Position: 340 mm from the aircraft's middle, halfway along the inner wing panel. The rib keeps the skins in shape while the lift rotors twist the panel with up to 48 N m, and it steadies the inner end of the spar.

With y aft from the nose and z up from the chord plane, the skins' inside here is a section 13% thick, from y 476 to 848. A foam core, 3 thick, lies under the upper skin from 5% to 94% of the chord. It can be slit behind 58%, but must run through ahead of that. The cores on the lower skin stop short of the rib and leave it a gap of 5.

Three tubes cross: 32 across at y 589.3, z 14.9; 18 at y 719.4, z 13.9; and the spar, 20 at y 627, z 5, which rises outward by 2.5°. Cable looms of 7 mm pass at y 540 and 760, and a thin lead at y 672. The wing's inside can get damp. Quantity: 300 a year.

Birch plywood, 4 mm thick, is light and bonds well to skins and tubes. The laser cuts it and varnish keeps out damp. It fits the 5 mm gap between the lower cores with 0.5 on each side.

Ahead of 58% of the chord the rib's top is lowered by the core's 3 mm and two bond lines, so the core runs over it unbroken. Behind that it rises through the slit to the skin itself, and so holds the skin directly.

The sleeves' holes have 0.3 of play for adhesive. The spar's has 0.4, because the spar crosses at 2.5°. Between the main sleeve's hole and the spar's some 12.6 mm of wood remain.

Three slots lighten the rib, at y 498 to 566, 645 to 703 and 738 to 790. They lie where the looms and the lead pass, so the cables need no holes of their own. Left and right wings take the same piece.

CAD program (build123d, mm):

```python
"""Mid rib, drawn about its own middle plane: x = 0 here is 340 from the aircraft's middle. y runs aft from the nose, z up from the chord plane."""

import math
from collections import namedtuple
from build123d import *

CUT = Mode.SUBTRACT
GLUE = 0.1  # bond line
SEAT = 0.3
PLY, THICK_PLY, LAMINATE = 3, 4, 2
Panel = namedtuple("Panel", "x0 x1 le0 te0 le1 te1 thick camber skin")
INNER = Panel(168, 490, 457, 851, 492, 846, 0.13, 0.04, 0.5)
OUTER = Panel(490, 1440, 492, 846, 535, 778, 0.13, 0.04, 0.6)
CORE_T, CORE_FRONT, CORE_SLITS, CORE_BACK = 3, 0.05, 0.58, {INNER: 0.94, OUTER: 0.7}
EDGE = 0.3  # half the room between the skins at the trailing edge
WING_Z = 286
INCIDENCE = 2
DIHEDRAL = 2.5
INNER_AT = Pos(0, INNER.te0, WING_Z) * Rot(-INCIDENCE, 0, 0) * Pos(0, -INNER.te0, 0)
OUTER_AT = INNER_AT * Pos(OUTER.x0, 0, 0) * Rot(0, -DIHEDRAL, 0) * Pos(-OUTER.x0, 0, 0)
Tube = namedtuple("Tube", "y z sleeve joiner bore length")
MAIN, REAR = Tube(590, 310, 32, 30, 27, 1144), Tube(720, 304.5, 18, 16, 14, 1105)
SPAR_Y = 627
SPAR_Z = 11.5
SPAR_D = 20
MID_RIB = 340
KINK_RIB_T = 6
Flap = namedtuple("Flap", "panel x0 x1 share lugs rod horn_lug link travel")
AILERON = Flap(OUTER, 880, 1330, 0.77, (30, 225, 420), (-1, 614), 1, 74, 20)
HINGE_WEB = 13


def span(middle, size):
    return middle - size / 2, middle + size / 2


def point(place, *xyz):
    return (place * Pos(*xyz)).position


def way(place, *xyz):
    return point(place, *xyz) - place.position


def foil_point(le, te, thick, camber, t, off=0):
    """y, z on a section: t runs from 1 at the upper trailing edge over 0 at the nose to -1; off is measured outward."""
    def bare(t):
        u, chord = t * t, te - le
        half = 5 * thick * chord * (0.2969 * abs(t) - 0.126 * u - 0.3516 * u ** 2 + 0.2843 * u ** 3 - 0.1036 * u ** 4) + EDGE * u  # NACA four-digit
        return le + u * chord, camber * chord * u * (1 - u) * (1 - 0.55 * u) / 0.187 + math.copysign(half, t)
    (y, z), (y0, z0), (y1, z1) = bare(t), bare(t - 1e-4), bare(t + 1e-4)
    run = math.hypot(y1 - y0, z1 - z0)
    return y - off * (z1 - z0) / run, z + off * (y1 - y0) / run


def foil(section, place, off=0, share=1):
    """The outline of a section (leading edge, trailing edge, thickness, camber) up to a share of its chord; place turns y, z into a point."""
    points = [Vector(place(*foil_point(*section, math.sqrt(share) * k / 12, off))) for k in range(12, -13, -1)]
    curve = Edge.make_spline(points, parameters=list(range(25)))
    if off > 0 and share == 1:
        return Wire([curve, Edge.make_three_point_arc(points[-1], place(section[1] + off, 0), points[0])])
    return Wire([curve, Edge.make_line(points[-1], points[0])])


def hollow_share(section, off):
    """How far back a section still has 1.5 of room inside its wall."""
    return next(k / 100 for k in range(99, 20, -1) if foil_point(*section, math.sqrt(k / 100), off)[1] - foil_point(*section, -math.sqrt(k / 100), off)[1] > 1.5)


def section_of(panel, x):
    f = (x - panel.x0) / (panel.x1 - panel.x0)
    return panel.le0 + f * (panel.le1 - panel.le0), panel.te0 + f * (panel.te1 - panel.te0), panel.thick, panel.camber


def skin_z(panel, x, y, face, off=0):
    """Height of the upper (1) or lower (-1) skin's inside over the chord plane."""
    le, te, *shape = section_of(panel, x)
    return foil_point(le, te, *shape, face * math.sqrt(min(max((y - le) / (te - le), 0), 1)))[1] + face * off


def holes(places, d):
    with Locations(*places):
        Circle(d / 2, mode=CUT)


def hinge_point(flap, x, ahead=0):
    le, te, *_ = section_of(flap.panel, x)
    y = le + flap.share * (te - le)
    return Vector(x, y - ahead, (skin_z(flap.panel, x, y, 1) + skin_z(flap.panel, x, y, -1)) / 2)


def hinge_at(flap):
    """x along the hinge from the surface's inner end, y aft."""
    along = (hinge_point(flap, flap.x1) - hinge_point(flap, flap.x0)).normalized()
    return Location(Plane(hinge_point(flap, flap.x0), x_dir=along, z_dir=along.cross(Vector(0, 1, 0))))


def under_skin(section, place, shares, depths, face=1):
    """The outline of a band inside the upper (1) or lower skin, between two shares of the chord and two depths."""
    t0, t1 = (face * math.sqrt(share) for share in shares)
    high, low = ([Vector(place(*foil_point(*section, t0 + (t1 - t0) * k / 12, -depth))) for k in range(13)] for depth in depths)
    return Wire([Edge.make_spline(high), Edge.make_line(high[-1], low[-1]), Edge.make_spline(low[::-1]), Edge.make_line(low[0], high[0])])


def core_ends(panel):
    return (INNER.x0 + LAMINATE + 0.5, INNER.x1 - KINK_RIB_T / 2 - 0.5) if panel is INNER else (OUTER.x0 + KINK_RIB_T / 2 + 2.5, AILERON.x1)


def cored(panel, x):
    return panel in CORE_BACK and core_ends(panel)[0] < x < core_ends(panel)[1]


def lightening(panel, x, y0, y1, rim=4.5, mode=CUT, core=0):
    """A slot along the middle of a section, or of what a core leaves of it."""
    height = round(min(skin_z(panel, x, y, 1) - skin_z(panel, x, y, -1) for y in (y0 + 4, y1 - 4)) - 2 * rim - core)
    a, b = (Vector(y, (skin_z(panel, x, y, 1) + skin_z(panel, x, y, -1) - core) / 2) for y in (y0 + height / 2, y1 - height / 2))
    SlotCenterPoint((a + b) / 2, b, height, mode=mode)


def crossing(frame, x, origin, direction):
    """y, z where a line meets a panel's rib."""
    p, d = point(frame.inverse(), *origin), way(frame.inverse(), *direction)
    return tuple(p + d * ((x - p.X) / d.X))[1:]


def sleeve_holes(frame, x, play=SEAT):
    return [(crossing(frame, x, (0, tube.y, tube.z), (1, 0, 0)), tube.sleeve + play) for tube in (MAIN, REAR)]


def spar_hole(frame, x, play=SEAT):
    return [(crossing(frame, x, point(OUTER_AT, 0, SPAR_Y, SPAR_Z), way(OUTER_AT, 1, 0, 0)), SPAR_D + play)]


panel = INNER
x = MID_RIB
bores = sleeve_holes(INNER_AT, MID_RIB) + spar_hole(INNER_AT, MID_RIB, 0.4)
slots = ((498, 566), (645, 703), (738, 790))
thickness = THICK_PLY
flap = None
gap = GLUE

le, te, *_ = section = section_of(panel, x + thickness / 2)
share = hollow_share(section, -gap - 1)
with BuildPart() as rib:
    with BuildSketch(Plane.YZ):
        add(Face(foil(section, lambda y, z: (y, z), -gap, share)))
        if flap:
            slant = math.hypot(1, way(hinge_at(flap), 1, 0, 0).Y)
            end = min(hinge_point(flap, at, (HINGE_WEB + PLY) * slant + GLUE).Y for at in span(x, thickness))
            split(bisect_by=Plane.YZ.offset(end), keep=Keep.BOTTOM)
        if cored(panel, x):
            add(Face(under_skin(section, lambda y, z: (y, z), (CORE_FRONT - 0.005, CORE_SLITS), (-1, CORE_T + 2 * GLUE))), mode=CUT)
        for centre, d in bores:
            holes([centre], d)
        for y0, y1 in slots:
            lightening(panel, x, y0, y1, core=CORE_T * (cored(panel, x) and y0 < le + CORE_SLITS * (te - le)))
    extrude(amount=thickness / 2, both=True)

result = rib.part
```
